At the tip of a painting robot's wrist, a reducer is clamped to its housing and the gap beside the turning tool flange must be guarded from overspray. One part does both. Heights are from the housing's face.

- Housing: 100 mm across, with eight M3 threads on a 74 mm circle, the first at 22.5°.
- Reducer: its flange, 84 mm across and 7 mm thick, lies on that face and has matching holes. Its fixed body is 64 mm across and ends at 17.5 mm.
- Tool flange, turning: a neck 54 mm across from 20 to 24 mm, then a disc 74 mm across above 24 mm.
- Torque on the clamped joint: 34 N m peak. The joint also carries the tool, 12 kg.
- The outside is wiped with thinner. The fixed side needs a visible mark for setting the tool axis to zero, at 90°, where the tool flange's own mark then stands.
- 200 pieces a year.

Everything here is round, so the ring is turned from hollow 6061-T6 bar, then drilled.

It must press on the reducer's flange, not on the housing. Its recess is 84.2 mm wide, and its skirt stops 0.5 mm above the housing's face, so the screws' full force goes through the flange. Liquid gasket fills the 0.5 mm slit at assembly, or it would collect paint and thinner. At 34 N m the joint carries 34/0.037 = 920 N around the screw circle, well within the grip of eight M3 screws. The tool also tips the joint: with its 12 kg 300 mm ahead and tripled by a hard stop, that is 12 × 9.81 × 3 × 0.3 = 106 N m, or 4 × 106/(8 × 0.074) = 716 N on the worst screw, against about 2000 N of preload.

Outside, the ring is 100 mm across, flush with the housing, then steps in to about 87 mm. A lip with a 56 mm bore covers the end of the reducer's fixed body. It stays 1 mm from the turning neck and 1 mm below the disc, so spray has to turn a corner to get in.

The screw heads are sunk 9 mm, clear of the disc. A 3 mm dimple in the rim marks zero. The ring is tumbled and painted, with the recess and the screw holes masked: paint there would use up the 0.1 mm of play round the flange, and creep under the screws' force until they slacken.

The model, in CadQuery:

```python
"""Nose ring."""

import math
import cadquery as cq

LEAD_IN = 0.5
CLEAR = {3: 3.4, 4: 4.5, 5: 5.5, 6: 6.6, 8: 9, 10: 11, 12: 13.5, 16: 17.5}


def zero_mark(place):
    """One of the two dimples that face each other across a joint at its zero, to master the encoder"""
    return cq.Workplane(place).circle(3 / 2).extrude(-4)


class WAVE_17:
    """Heights count from the flange's seat."""

    flange_r = 42
    flange = 7
    bolts = (37, 22.5, 360, 8)  # radius, first angle, span, count


C = LEAD_IN
HAND_R = 50
NOSE_RING = [(HAND_R, 0.5, C), (HAND_R, 14, 2), (44, 14), (43, 23, 1), (28, 23, C), (28, 18), (32.5, 18), (32.5, WAVE_17.flange), (WAVE_17.flange_r + 0.1, WAVE_17.flange), (WAVE_17.flange_r + 0.1, 0.5, C)]
NOSE_MARK = zero_mark(cq.Plane(origin=(0, HAND_R, 7), xDir=(1, 0, 0), normal=(0, 1, 0)))


def corners(section):
    """A half section with its chamfers worked in."""
    points = []
    for k, p in enumerate(section):
        ends = (section[k - 1], section[(k + 1) % len(section)]) if len(p) > 2 else ()
        points += [tuple(p[i] + (q[i] - p[i]) * p[2] / math.dist(p[:2], q[:2]) for i in (0, 1)) for q in ends] or [p]
    return points


result = (
    cq.Workplane("XZ")
    .polyline(corners(NOSE_RING))
    .close()
    .revolve(360, (0, 0, 0), (0, 1, 0))
    .copyWorkplane(cq.Workplane("XY", origin=(0, 0, 23)))
    .polarArray(*WAVE_17.bolts)
    .cboreHole(CLEAR[3], 6, 9, depth=16)
    .cut(NOSE_MARK)
)
```
